A crop-spraying drone has a front and a rear end frame, and this beam joins them along the right side. The frames' flat backs are 554 mm apart along the beam's axis and lean 17° (front) and 13° (rear) from square to it. Each has a flat lug, 98 mm long and up to 64 mm high, that lies against the inner side of the beam's outer face and takes two 8 mm pins and an M6 screw.

Measured from mid-length, forward positive, the beam carries tank supports on top at -40 and +180 mm, a tank keeper below at +70, a battery guide inboard at -187, leg sockets outboard at ±241 and arm clips outboard at ±141. Leg sockets fix with four M5 screws each, which pass into the lugs; other small parts fix with M4 screws, and only one side can be reached. Wiring must run from frame to frame, protected. Worst loads are 360 N·m of vertical bending and 3.5 kN on a pin. 20,000 a year.

Bending is in one plane and cables need a covered way, so a tall, hollow box suits both. I take 6061-T6 box section, 25 × 70 mm with 2 mm walls, sawn to the two mitres, drilled in a jig and powder-coated. No tooling beyond the jig is needed.

The weakest sections are at the 12 mm holes in the top face that let the tank supports' leads in. There the section modulus is about 4,630 mm³, so 360 N·m gives 78 MPa, against about 275 MPa yield. The pins load the wall harder: 3,500 N / (8 × 2 mm) = 220 MPa of bearing pressure, which 6061-T6 stands, but which rules out a much thinner wall.

The lug fits inside against the outer wall, so pins and screw go in from outside. Since nobody can reach a nut within the box, the M4 points are 6 mm holes for blind rivet nuts.

The part in CadQuery (millimetres):

```python
"""Right beam."""

import math
import cadquery as cq

X, Y, Z = cq.Vector(1, 0, 0), cq.Vector(0, 1, 0), cq.Vector(0, 0, 1)
SIDES = (1, -1)


class End:
    def __init__(self, x, z, heading, pitch, lean, sweep, rake):
        self.x, self.z = x, z
        self.heading, self.pitch = heading, pitch
        self.lean, self.sweep, self.rake = lean, sweep, rake


FRONT = End(x=320, z=484, heading=0, pitch=-4, lean=0, sweep=64, rake=-5.5)
REAR = End(x=-220, z=612, heading=180, pitch=0, lean=4, sweep=52, rake=18)
FOLDED = 178  # heading of a folded arm
KNEE_Y, HINGE_X, HINGE_OUT = 125, 22, 90
LUG_LENGTH = 98
LUG_PIN_D, LUG_PINS, LUG_SCREW = 8, [(12, -18), (86, 4)], (71, 4)  # from the web, and from the middle of the lug
DUCT_D = 12
SLOPE, DECK_X, DECK_Z = 13, 50, 549
BEAM_W, BEAM_H, BEAM_WALL, BEAM_OUT = 25, 70, 2, 190
BEAM_Y = BEAM_OUT - BEAM_W / 2
LEG_INSET = 35
SADDLE_SCREW = (19.5, 9)
CLIP_AT = 156
CLIP_SCREW = 20
RIVET_NUT_D = 6
TUBE_OFF = 40
CELLS = (-40, 180)
CELL_SCREWS = (-30, -44)
CELL_DUCT = -76
KEEPER_AT = 70
BATTERY_X = -132
GUIDE_SCREW = 20
BORE_DEPTH = 5


def tan(angle):
    return math.tan(math.radians(angle))


def corners(a, b):
    return [(i * a, j * b) for i in SIDES for j in SIDES]


def pos(x, y, z):
    return cq.Location(cq.Vector(x, y, z))


def rot(x, y, z):
    """Turns about x, then the turned y, then the turned z."""
    o = cq.Vector(0, 0, 0)
    return cq.Location(o, X, x) * cq.Location(o, Y, y) * cq.Location(o, Z, z)


def spot(place, *point):
    return cq.Vector(*(place * pos(*point)).toTuple()[0])


def way(place, *direction):
    return (spot(place, *direction) - spot(place, 0, 0, 0)).normalized()


DECK = pos(DECK_X, 0, DECK_Z) * rot(0, SLOPE, 0)


def beam_z(x):
    return DECK_Z - (x - DECK_X) * tan(SLOPE)


def end_place(end):
    return pos(end.x, 0, end.z) * rot(0, end.pitch, end.heading)


def cheek_place(end, side):
    return pos(0, side * KNEE_Y, 0) * rot(side * end.lean, 0, 0)


def hinge_place(end, side):
    return cheek_place(end, side) * pos(HINGE_X, side * HINGE_OUT, 0) * rot(0, 0, side * end.sweep)


def arm_place(end, side):
    return end_place(end) * hinge_place(end, side)


def saddle_place(end, side):
    """On the outer face of a beam: z up the leg, y outward."""
    x = end.x - math.copysign(LEG_INSET, end.x)
    return pos(x, side * BEAM_OUT, beam_z(x)) * rot(0, end.rake, 90 - side * 90)


def saddle_screws(end, side):
    return [spot(saddle_place(end, side), a, 0, b) for a, b in corners(*SADDLE_SCREW)]


def clip_x(end):
    """Where along x the folded arm lies in its clip."""
    return spot(arm_place(end, 1) * rot(0, 0, FOLDED - end.sweep), CLIP_AT, -TUBE_OFF, 0).x


def lug_z(end):
    return beam_z(end.x) - end.z


def lug_fall(end):
    """How far the beam's axis climbs over the length of a lug."""
    return LUG_LENGTH * tan(SLOPE - end.pitch) * (1 if end is FRONT else -1)


def lug_point(end, side, back, off):
    """On the outer face of a beam, over the frame's lug."""
    z = lug_z(end) + lug_fall(end) / 2 * back / LUG_LENGTH + off * math.copysign(1, lug_fall(end))
    return spot(end_place(end), -back, 0, z) + Y * (side * BEAM_OUT)


def beam_end(end):
    """Where the beam's axis meets that frame's web, and the angle of the cut."""
    normal = way(end_place(end), 1, 0, 0)
    reach = spot(end_place(end), 0, 0, 0) - spot(DECK, 0, 0, 0)
    return reach.dot(normal) / way(DECK, 1, 0, 0).dot(normal), end.pitch - SLOPE


side = -1
home = (DECK * pos(0, side * BEAM_Y, 0)).inverse


def on_beam(points):
    """Points of the vehicle as (x, z) on the side of the beam."""
    local = [spot(home, p.x, p.y, p.z) for p in points]
    return [(p.x, p.z) for p in local]


# Tube, cut to the webs of the two frames
ends = [beam_end(REAR), beam_end(FRONT)]
cuts = [(u + z * tan(angle), z) for (u, angle), zs in zip(ends, ((50, -50), (-50, 50))) for z in zs]
bore = (
    cq.Workplane("YZ")
    .rect(BEAM_W - 2 * BEAM_WALL, BEAM_H - 2 * BEAM_WALL)
    .extrude(320, both=True)
    .edges("|X")
    .fillet(1)
)
beam = (
    cq.Workplane("YZ")
    .rect(BEAM_W, BEAM_H)
    .extrude(320, both=True)
    .edges("|X")
    .fillet(3)
    .cut(bore)
    .intersect(cq.Workplane("XZ").polyline(cuts).close().extrude(BEAM_W, both=True))
)

# Holes in the outer face: saddles, lugs and clips
outer = cq.Workplane("XZ", origin=(0, -BEAM_W / 2, 0))
for end in (FRONT, REAR):
    x = clip_x(end)
    clip_screws = [cq.Vector(x + k * CLIP_SCREW, side * BEAM_OUT, beam_z(x)) for k in SIDES]
    for points, d in (
        (saddle_screws(end, side), 5.5),
        ([lug_point(end, side, *pin) for pin in LUG_PINS], LUG_PIN_D),
        ([lug_point(end, side, *LUG_SCREW)], 6.6),
        (clip_screws, RIVET_NUT_D),
    ):
        beam = beam.copyWorkplane(outer).pushPoints(on_beam(points)).circle(d / 2).cutBlind(-BORE_DEPTH)

# Battery guide, in the inner face
guide_screws = [
    cq.Vector(BATTERY_X, side * (BEAM_OUT - BEAM_W), beam_z(BATTERY_X) + k * GUIDE_SCREW) for k in SIDES
]
beam = (
    beam.copyWorkplane(cq.Workplane("XZ", origin=(0, BEAM_W / 2, 0)))
    .pushPoints(on_beam(guide_screws))
    .circle(RIVET_NUT_D / 2)
    .cutBlind(BORE_DEPTH)
)

# Keeper, in the underside
beam = (
    beam.copyWorkplane(cq.Workplane("XY", origin=(0, 0, -BEAM_H / 2)))
    .pushPoints([(KEEPER_AT, 0)])
    .circle(RIVET_NUT_D / 2)
    .cutBlind(BORE_DEPTH)
)

# Cell ducts and screws, in the top
top = cq.Workplane("XY", origin=(0, 0, BEAM_H / 2))
result = (
    beam.copyWorkplane(top)
    .pushPoints([(u + CELL_DUCT, 0) for u in CELLS])
    .circle(DUCT_D / 2)
    .cutBlind(-BORE_DEPTH)
    .copyWorkplane(top)
    .pushPoints([(u + du, 0) for u in CELLS for du in CELL_SCREWS])
    .circle(RIVET_NUT_D / 2)
    .cutBlind(-BORE_DEPTH)
)
```
